A robot's elbow reports its angle through a potentiometer that sits beside the hinge. This gear turns the potentiometer.

- It meshes with teeth on the forearm: module 1.5, 18 teeth, 20° pressure angle, thinned by 0.25 mm. The axes are 27 mm apart.
- The potentiometer turns as far as the elbow does, 85°.
- Its shaft is 6 mm across with a flat 1.5 mm from the centre. It ends 7 mm inside the face of the arm's side plate.
- There are 9.5 mm between that side plate and the elbow's drive.
- The load is only the potentiometer's friction. Play of up to 3° is acceptable.
- Four a year, used dry.

Equal angles at 27 mm between axes settle the teeth: 18 of module 1.5, for a ratio of one. With so little load, strength decides nothing. A solid ABS print, laid flat so that each layer draws the whole tooth form, is enough.

I thin these teeth by 0.25 mm too, so that printed flanks do not bind. Together with the forearm's teeth that makes 0.5 mm of play at a radius of 13.5 mm, or 2.1°, inside the 3° allowed.

The gear is 7.2 mm thick, which leaves room on both sides in the 9.5 mm gap. Its bore copies the flatted shaft with 0.05 mm all round for glue, so the flat sets the angle and the glue only holds it.

The model, in CadQuery:

```python
"""Pot gear."""

import math
import cadquery as cq

GLUE = 0.1  # a printed hole is this much wider than the shaft that is glued into it
POT_SHAFT_D = 6
POT_FLAT = 1.5
SIDE_X = 28
POT_MODULE, POT_TEETH = 1.5, 18
LUG_X = 20


def polar(r, degrees):
    return r * math.cos(math.radians(degrees)), r * math.sin(math.radians(degrees))


def gear_outline(module, teeth, backlash=0.0):
    """Involute teeth of 20 degrees, one centred on +x."""
    pitch = module * teeth / 2
    base, root, tip = pitch * math.cos(math.radians(20)), pitch - 1.25 * module, pitch + module

    def involute(r):
        a = math.acos(min(base / r, 1))
        return math.degrees(math.tan(a) - a)

    def at(r, side, k):
        half = 90 / teeth - math.degrees(backlash / 2 / pitch) + involute(pitch) - involute(r)
        return polar(r, 360 * k / teeth + side * half)

    low = max(base, root)
    middle = (low + tip) / 2
    outline = cq.Workplane("XY").moveTo(*at(root, -1, 0))
    for k in range(teeth):
        if k > 0:
            outline = outline.lineTo(*at(root, -1, k))
        if low > root:
            outline = outline.lineTo(*at(low, -1, k))
        outline = (
            outline.threePointArc(at(middle, -1, k), at(tip, -1, k))
            .lineTo(*at(tip, 1, k))
            .threePointArc(at(middle, 1, k), at(low, 1, k))
        )
        if low > root:
            outline = outline.lineTo(*at(root, 1, k))
    return outline.close()


def pot_shaft(length, play=0.0):
    """A potentiometer's shaft, with its flat toward +x."""
    flat = (
        cq.Workplane("XY")
        .center(POT_FLAT + play + 2, 0)
        .rect(4, 8)
        .extrude(length)
    )
    return cq.Workplane("XY").circle(POT_SHAFT_D / 2 + play).extrude(length).cut(flat)


result = (
    gear_outline(POT_MODULE, POT_TEETH, 0.25)
    .extrude(SIDE_X - LUG_X - 0.8)
    .cut(pot_shaft(SIDE_X, GLUE / 2))
)
```
